- Carries a track sprocket and turns it from a reducer with a hollow output.
- Datum: the track's middle plane, z outboard.
- Two 6205 bearings (25 × 52 × 15) fill z -86 to -71 and -56 to -41, with a loose sleeve between their inner rings.
- Reducer: 20 mm bore from z -174.5 to -91.5, keyway for a 6 × 6 key.
- Sprocket hub: 25 mm bore from z -38 to +1, keyway for an 8 × 7 key. It must be held endwise and come off from outside.
- Peak torque 85 N m both ways, at 75 rpm.
- Radial load 1,600 N at z 0.
- Quantity: 100 a year.

Torque sizes the inner end. On the 16.5 mm core left under the reducer's keyseat, 85 N m gives 96 MPa of shear, before any notch effect and with reversals. That calls for 42CrMo4, turned from toughened bar, with milled keyseats and ground seats. Bending is milder: 1,600 N × 36.75 mm at the inner end of the hub's keyseat is 59 N m, or 65 MPa on the 21 mm core.

The seats are 25.01 mm for the bearings, a light press, and 24.98 for the hub and 19.98 for the reducer, which slide on. A 32 mm collar, 3 wide, stands between hub and outer bearing and stops both. A circlip groove behind the inner bearing closes the stack.

The outer end has an M10 thread 26 deep. It stops 0.5 mm short of the hub's face, so a washer under the bolt clamps the hub and not the shaft. Keyseats are 36 and 56 mm long.

CAD program (CadQuery, mm):

```python
"""Drive shaft. From the reducer through two bearings to the hub"""

import cadquery as cq

HULL_W = 392
WALL = 5
INNER_Y = HULL_W / 2 - WALL
TRACK_Y = 250
WALL_IN = INNER_Y - TRACK_Y
LEAD_IN = 0.5
END_FLOAT = 0.5
B6205 = (25, 52, 15)
STEEL_PRESS = 0.01
SLIP = 0.01
HUB_BACK = -38
HUB_FRONT = 1
HOUSING_L = 35
HOUSING_BACK = WALL_IN - HOUSING_L
DRIVE_OUTER, DRIVE_INNER = -41, -86  # bearing faces
SHAFT_CLIP_D = 23.9
SHAFT_CLIP_W = 1.3
END_THREAD = 26
HUB_KEY = (8, 7, 36, 4)
GEAR_KEY = (6, 6, 56, 3.5)
GEAR_W = 78
GEAR_BORE = 20
GEAR_MID = HOUSING_BACK - GEAR_W / 2
SHAFT_TAIL, SHAFT_STEP, SHAFT_COLLAR_D, SHAFT_END = -170, -90, 32, HUB_FRONT - END_FLOAT
HUB_KEY_MID = (HUB_BACK + SHAFT_END) / 2


def keyseat(key, shaft_d, middle):
    """A round-ended key standing on the floor of its seat, on the +X side of a shaft along Z."""
    width, height, length, depth = key
    floor = cq.Plane(origin=(shaft_d / 2 - depth, 0, middle), xDir=(0, 0, 1), normal=(1, 0, 0))
    return cq.Workplane(floor).slot2D(length, width).extrude(height)


JOURNAL_D, HUB_SEAT_D, GEAR_SEAT_D = B6205[0] + STEEL_PRESS, B6205[0] - 2 * SLIP, GEAR_BORE - 2 * SLIP

# Half the section, with the lead-in chamfers drawn in
section = [
    (0, SHAFT_TAIL),
    (GEAR_SEAT_D / 2 - 1, SHAFT_TAIL),
    (GEAR_SEAT_D / 2, SHAFT_TAIL + 1),
    (GEAR_SEAT_D / 2, SHAFT_STEP),
    (JOURNAL_D / 2 - LEAD_IN, SHAFT_STEP),
    (JOURNAL_D / 2, SHAFT_STEP + LEAD_IN),
    (JOURNAL_D / 2, DRIVE_INNER - SHAFT_CLIP_W),
    (SHAFT_CLIP_D / 2, DRIVE_INNER - SHAFT_CLIP_W),
    (SHAFT_CLIP_D / 2, DRIVE_INNER),
    (JOURNAL_D / 2, DRIVE_INNER),
    (JOURNAL_D / 2, DRIVE_OUTER),
    (SHAFT_COLLAR_D / 2, DRIVE_OUTER),
    (SHAFT_COLLAR_D / 2, HUB_BACK),
    (HUB_SEAT_D / 2, HUB_BACK),
    (HUB_SEAT_D / 2, SHAFT_END - LEAD_IN),
    (HUB_SEAT_D / 2 - LEAD_IN, SHAFT_END),
    (0, SHAFT_END),
]

shaft = (
    cq.Workplane("XZ")
    .polyline(section)
    .close()
    .revolve(360, (0, 0, 0), (0, 1, 0))
    .cut(keyseat(GEAR_KEY, GEAR_BORE, GEAR_MID))
    .cut(keyseat(HUB_KEY, B6205[0], HUB_KEY_MID))
)
shaft = shaft.faces(">Z").workplane(origin=(0, 0, SHAFT_END)).hole(10, END_THREAD)
shaft = shaft.faces(">Z").workplane(origin=(0, 0, SHAFT_END)).hole(8.5, END_THREAD + 5)

result = shaft
```
